The output shaft of a bolt-tightening tool takes torque from a gear carrier and drives a socket. Take the front face of its ball bearing (20 x 42 x 12 mm) as datum. The carrier's internal spline, 30 teeth of module 0.6, lies 23.7 to 35.2 mm behind it. The shaft's rear end must stand 0.2 mm out of that spline, at 35.4 mm, to stop a floating sun gear before it rubs on the carrier. Ahead, needles run directly on the 20 mm shaft from 36.4 to 48.4 mm and a 20 mm lip seal sits from 48.7 to 55.7 mm; the surrounding bore is 27 mm. The socket needs a 5/8 inch square (15.88 mm, ISO 1174-2) ending at 88 mm, with a 4.2 mm retaining hole across it at 79.5 mm. Torque is 130 N m in normal use and 157 N m at the motor's peak, both ways, with 196 N of thrust or side load at the retaining hole. 300 shafts a year.

Needles and a seal lip run straight on the shaft, so its surface must be hard, while the square takes shocks and wants a tough core. That points to 16MnCr5: turned, hobbed at the spline, milled at the square, case-hardened and ground.

The weakest round section is the 16.4 mm neck behind the ball bearing. It sees 150 MPa of shear at 130 N m and 181 MPa at peak. It is just under the spline's 16.5 mm root, so the hob can run out, and both ends have 1.25 mm radii. The spline is 10 mm long and bears about 49 MPa at peak if all its teeth share.

A 23 mm shoulder ahead of the ball bearing passes rearward thrust to it, and a circlip in a 19 mm groove holds the other side. The square is 18 mm long, with corners turned to 19.6 mm so that the seal and needle bearing slide over it. It sees more shear than the neck, about 156 MPa at 130 N m and 188 MPa at peak, and fatigue cracks would start at a sharp root, so its flats run into the 19.6 mm round with a 0.8 mm radius. The socket's designer is asked for a 1 mm chamfer at the socket's mouth to clear it.

The model, in build123d:

```python
"""Spindle, with its rear end at z = 0 and the square toward +z. The datum, the ball bearing's front face, is at z = 35.4.

Names that end in _X are stations along the whole tool."""

from math import acos, cos, degrees, pi, radians, sin, tan
from build123d import *

LEAD_IN, EDGE = 0.5, 0.3
PRESS = 0.01
CENTRE_D, CENTRE_DEPTH = 3, 2.6  # centre holes of the ground shafts
REAR_BEARING, FRONT_BEARING, PINION_BEARING, SPINDLE_BEARING = (10, 26, 8), (12, 28, 8), (20, 42, 12), (20, 42, 12)
SHAFT_CLIP = (19, 1.2, 4, 2.6, 2, 3.6)
CLIP_PLAY = 0.1
BLOCK_L = 51
BARREL_FLANGE_T = 4
WAIST_L = 66
EAR_T = 6
BARREL_SPIGOT_L = 19
PRESSURE_ANGLE = 20
THINNING = 0.04
NARROW_FACE = 8
WIDE_FACE = 20
PLANET_HUB_L = 0.5
NARROW_L = NARROW_FACE + 2 * PLANET_HUB_L
WIDE_L = WIDE_FACE + 2 * PLANET_HUB_L
SIDE_PLAY = 0.1
STACK_PLAY = 0.2
PLATE_T = 8.2
CHEEK_T = 6
SPLINE_MODULE, SPLINE_TEETH, SPLINE_L, SPLINE_NECK_D, SPLINE_NECK_L, NECK_R = 0.6, 30, 10, 16.4, 10.5, 1.25
SPLINE_D = SPLINE_MODULE * (SPLINE_TEETH + 2)
COLLAR_L = 16
COLLAR_SEAT = 8
MOUNT_Z, MOUNT_T = 36, 6
PILOT_L = 6
SQUARE = 15.88
SQUARE_CORNERS_D = 19.6
SQUARE_X = 205
SQUARE_R = 0.8  # at the root of the flats; the socket's mouth needs a 1 mm chamfer to clear it
CROSS_HOLE_D = 4.2
CROSS_HOLE_SINK = 5.4
CROSS_HOLE_X = 214.5
TIP_X, TIP_CHAMFER, SPINDLE_SHOULDER_D, SPINDLE_SHOULDER_L = CROSS_HOLE_X + 8.5, 3, 23, 4
BARREL_X = BLOCK_L - BARREL_SPIGOT_L
WAIST_Z = BARREL_SPIGOT_L + BARREL_FLANGE_T
BARREL_L = WAIST_Z + WAIST_L + EAR_T
COLLAR_X = BARREL_X + BARREL_L
TUBE_X = COLLAR_X + COLLAR_L
TUBE_L = MOUNT_Z + MOUNT_T + PILOT_L
COLLAR_SEAT_Z = COLLAR_SEAT - COLLAR_L
SPINDLE_BEARING_X = TUBE_X + COLLAR_SEAT_Z - SPINDLE_BEARING[2]
RING_X = 37.4  # where the ring's teeth start
FIRST_PLANET_X = RING_X + STACK_PLAY
FIRST_CARRIER_X = FIRST_PLANET_X + NARROW_L + SIDE_PLAY
SECOND_PLANET_X = FIRST_CARRIER_X + PLATE_T + STACK_PLAY
SECOND_CARRIER_X = SECOND_PLANET_X + NARROW_L + SIDE_PLAY
THIRD_CARRIER_X = SECOND_CARRIER_X + PLATE_T + STACK_PLAY
WINDOW_L = WIDE_L + 2 * SIDE_PLAY
CAGE_PLATE_X = THIRD_CARRIER_X + CHEEK_T + WINDOW_L
SPINDLE_X = CAGE_PLATE_X - STACK_PLAY  # the shaft's rear end keeps the floating sun gear off the carrier
REAR_SEAT_D, FRONT_SEAT_D, PINION_SEAT_D, SPINDLE_SEAT_D = (size[0] + PRESS for size in (REAR_BEARING, FRONT_BEARING, PINION_BEARING, SPINDLE_BEARING))
SPINDLE_D, SPINDLE_L = SPINDLE_BEARING[0], TIP_X - SPINDLE_X
SPINDLE_SHOULDER_Z, SPINDLE_RACE_END_Z = TUBE_X + COLLAR_SEAT_Z - SPINDLE_X, TUBE_X + TUBE_L + 2 - SPINDLE_X
SPINDLE_OUTSIDE = [(SPLINE_D, 0, LEAD_IN), (SPLINE_D, SPLINE_L), (SPLINE_NECK_D, SPLINE_L, -NECK_R), (SPLINE_NECK_D, SPLINE_L + SPLINE_NECK_L, -NECK_R), (SPINDLE_SEAT_D, SPLINE_L + SPLINE_NECK_L, EDGE),
                   (SPINDLE_SEAT_D, SPINDLE_SHOULDER_Z), (SPINDLE_SHOULDER_D, SPINDLE_SHOULDER_Z), (SPINDLE_SHOULDER_D, SPINDLE_SHOULDER_Z + SPINDLE_SHOULDER_L, LEAD_IN),
                   (SPINDLE_D, SPINDLE_SHOULDER_Z + SPINDLE_SHOULDER_L), (SPINDLE_D, SPINDLE_RACE_END_Z), (SQUARE_CORNERS_D, SPINDLE_RACE_END_Z + 1), (SQUARE_CORNERS_D, SPINDLE_L, TIP_CHAMFER)]
SPINDLE_INSIDE = [(CENTRE_D, 0), (0, CENTRE_DEPTH), (0, SPINDLE_L - CENTRE_DEPTH), (CENTRE_D, SPINDLE_L)]
SPINDLE_GROOVE = (SHAFT_CLIP[0], SPINDLE_BEARING_X - SPINDLE_X - SHAFT_CLIP[1] - CLIP_PLAY, SHAFT_CLIP[1] + CLIP_PLAY)


def polar(radius, angle):
    return radius * cos(radians(angle)), radius * sin(radians(angle))


def outline(outside, inside=None):
    """Half section as (radius, z, radius of the arc that ends there), with its square corners chamfered or rounded."""
    corners = outside + (inside or [(0, outside[0][1]), (0, outside[-1][1])])[::-1]
    spots, points = [Vector(c[0] / 2, c[1]) for c in corners], []
    for k, (corner, spot) in enumerate(zip(corners, spots)):
        edge = corner[2] if len(corner) > 2 else 0
        if edge:
            before, after = (spot + (other - spot).normalized() * abs(edge) for other in (spots[k - 1], spots[(k + 1) % len(spots)]))
            points += [(before.X, before.Y, 0), (after.X, after.Y, max(-edge, 0))]
        else:
            points.append((spot.X, spot.Y, 0))
    return points


def half_section(outside, inside=None):
    points = outline(outside, inside)
    with BuildSketch(Plane.XZ) as section:
        with BuildLine():
            for start, end in zip(points, points[1:] + points[:1]):
                if end[2]:
                    RadiusArc(start[:2], end[:2], end[2])
                else:
                    Line(start[:2], end[:2])
        make_face()
    return section.sketch


def groove_section(groove, open_to):
    floor, start, width = groove
    with BuildSketch(Plane.XZ) as section:
        with Locations(((floor + open_to) / 4, start + width / 2)):
            Rectangle(abs(floor - open_to) / 2, width)
    return section.sketch


def tooth_flank(module, count, thinning, root_d, tip_d, steps=2):
    """One involute flank from root to tip, as (radius, degrees from the tooth's middle)."""
    alpha = radians(PRESSURE_ANGLE)
    base, involute = module * count * cos(alpha) / 2, lambda a: tan(a) - a
    half = (pi / 2 - thinning / module) / count + involute(alpha)
    start = max(base, root_d / 2)
    radii = [start + (tip_d / 2 - start) * (k / steps) ** 1.3 for k in range(steps + 1)]
    flank = [(r, degrees(half - involute(acos(base / r)))) for r in radii]
    return [(root_d / 2, flank[0][1])] * (start > root_d / 2) + flank


def toothed(count, flank, turn=0):
    edges = []
    for middle in (turn + k * 360 / count for k in range(count)):
        rising, falling = ([polar(r, middle + side * a) for r, a in flank] for side in (-1, 1))
        edges += [Edge.make_three_point_arc(*side[-3:]) for side in (rising, falling)]
        edges += [Edge.make_line(*side[:2]) for side in (rising, falling) if len(side) > 3]
        edges += [Edge.make_line(rising[-1], falling[-1]), Edge.make_line(falling[0], polar(flank[0][0], middle + 360 / count - flank[0][1]))]
    with BuildSketch() as wheel:
        add(Face(Wire(edges)))
    return wheel.sketch


def tooth_gaps(module, count, z):
    """What the hob takes from a blank, drawn at height z."""
    tip_d = module * (count + 2.1)
    with BuildSketch(Plane.XY.offset(z)) as gaps:
        Circle(tip_d / 2 + module)
        add(toothed(count, tooth_flank(module, count, THINNING, module * (count - 2.5), tip_d)), mode=Mode.SUBTRACT)
    return gaps.sketch


def radial(angle, radius, z):
    return Plane((*polar(radius, angle), z), x_dir=(0, 0, 1), z_dir=(*polar(1, angle), 0))


with BuildPart() as spindle:
    revolve(half_section(SPINDLE_OUTSIDE, SPINDLE_INSIDE), Axis.Z)
    revolve(groove_section(SPINDLE_GROOVE, SPINDLE_SHOULDER_D), Axis.Z, mode=Mode.SUBTRACT)
    extrude(tooth_gaps(SPLINE_MODULE, SPLINE_TEETH, 0), SPLINE_L + NECK_R, mode=Mode.SUBTRACT)
    for side in (Plane.XZ, Plane.YZ):  # two flats at a time; the cut's rounded corner leaves the radius at their root
        with BuildSketch(side.offset(-SPINDLE_D)):
            with Locations((-SQUARE, SPINDLE_L), (SQUARE, SPINDLE_L)):
                RectangleRounded(SQUARE, 2 * (TIP_X - SQUARE_X), SQUARE_R)
        extrude(amount=2 * SPINDLE_D, mode=Mode.SUBTRACT)
    with Locations(*[radial(angle, SQUARE / 2, CROSS_HOLE_X - SPINDLE_X) for angle in (90, 270)]):
        CounterSinkHole(CROSS_HOLE_D / 2, CROSS_HOLE_SINK / 2, SQUARE, 90)

result = spindle.part
```
